Task: an adapter that centres a lathe chuck on an A2-5 spindle nose and closes the chuck's rear. The datum is the spindle's flat face, on the axis.

- Spindle side: short taper, 82.563 mm at the datum, 7° 7' 30" a side. Three M10 bolts on 104.78 go through into the spindle. The driving button, on the same circle 30 degrees from a bolt, needs a hole 16.3 wide and 6.5 deep.
- Chuck side: a recess of 140 H6, 5 deep. Its floor may lie up to 18 in front of the datum. Three M6 threads on a 116 circle, midway between the bolts, hold it in storage.
- A ring 89.8 across inside the chuck lands on the adapter with 24.7 kN whenever the jaws close on nothing. A 65 mm nut passes through the middle.
- The chuck is taken off and refitted often and must come back true. 400 a year.

Two fits decide whether the chuck runs true: the taper on the spindle and the rim in the recess. Both must survive refitting, so the plate is 16MnCr5, turned from a sawn ring, drilled, case-hardened, and ground on taper, faces and rim.

The rim is 139.98, which leaves 0.02 in the recess. The plate is 15 thick. There the taper has narrowed to 78.8, which still passes the 65 mm nut and leaves a land for the 89.8 ring. That land is the chuck's rear stop. On about 1,000 mm² the 24.7 kN make only 25 MPa, and the spindle face backs the plate.

The bolts pass through plain 11 mm holes. The M6 screws carry no cutting load, so three are enough; their heads are sunk 6.5 deep to stay below the spindle face. The button has a blind hole with a chamfered mouth.

The model, in CadQuery:

```python
"""Back plate. The origin is the middle of the face that bears on the spindle; the chuck lies toward +z."""

import math
import cadquery as cq

JAWS = 3
SECTOR = 360 / JAWS
JAW_ANGLES = [k * SECTOR for k in range(JAWS)]
BOLT_ANGLES = [a + SECTOR / 2 for a in JAW_ANGLES]
LEAD_IN = 0.5
RECESS_D = 140
BOLT_CIRCLE, BOLT_HOLE_D = 104.78, 11  # A2-5, for three M10 x 95, which are fitted at the lathe
ADAPTER_CIRCLE = 116
PLATE_T, PLATE_PLAY = 15, 0.02
TAPER_D, TAPER_SLOPE = 82.563, 1 / 8  # 7 deg 7' 30" a side
BUTTON_D, BUTTON_DEPTH, BUTTON_ANGLE = 16.3, 6.5, 30  # for the spindle's driving button
PLATE_HOLE_D = 6.6
PLATE_BORE_D = 11
PLATE_BORE_DEPTH = 6.5


def polar(r, angle):
    return r * math.cos(math.radians(angle)), r * math.sin(math.radians(angle))


plate_r = (RECESS_D - PLATE_PLAY) / 2
button_x, button_y = polar(BOLT_CIRCLE / 2, BUTTON_ANGLE)

plate = (
    cq.Workplane("XZ")
    .polyline(
        [
            (TAPER_D / 2, 0),
            (plate_r, 0),
            (plate_r, PLATE_T),
            (TAPER_D / 2 - PLATE_T * TAPER_SLOPE, PLATE_T),
        ]
    )
    .close()
    .revolve(360, (0, 0), (0, 1))
    .edges("%CIRCLE")
    .chamfer(LEAD_IN)
)
plate = (
    plate.faces("<Z")
    .workplane(origin=(0, 0, 0))
    .polarArray(BOLT_CIRCLE / 2, BOLT_ANGLES[0], 360, JAWS)
    .hole(BOLT_HOLE_D)
)
plate = (
    plate.faces("<Z")
    .workplane(origin=(0, 0, 0))
    .polarArray(ADAPTER_CIRCLE / 2, 0, 360, JAWS)
    .cboreHole(PLATE_HOLE_D, PLATE_BORE_D, PLATE_BORE_DEPTH)
)
# seen from the spindle side, y runs the other way
plate = (
    plate.faces("<Z")
    .workplane(origin=(0, 0, 0))
    .pushPoints([(button_x, -button_y)])
    .hole(BUTTON_D, BUTTON_DEPTH)
    .faces("<Z")
    .edges(cq.selectors.NearestToPointSelector((button_x, button_y, 0)))
    .chamfer(LEAD_IN)
)

result = plate
```
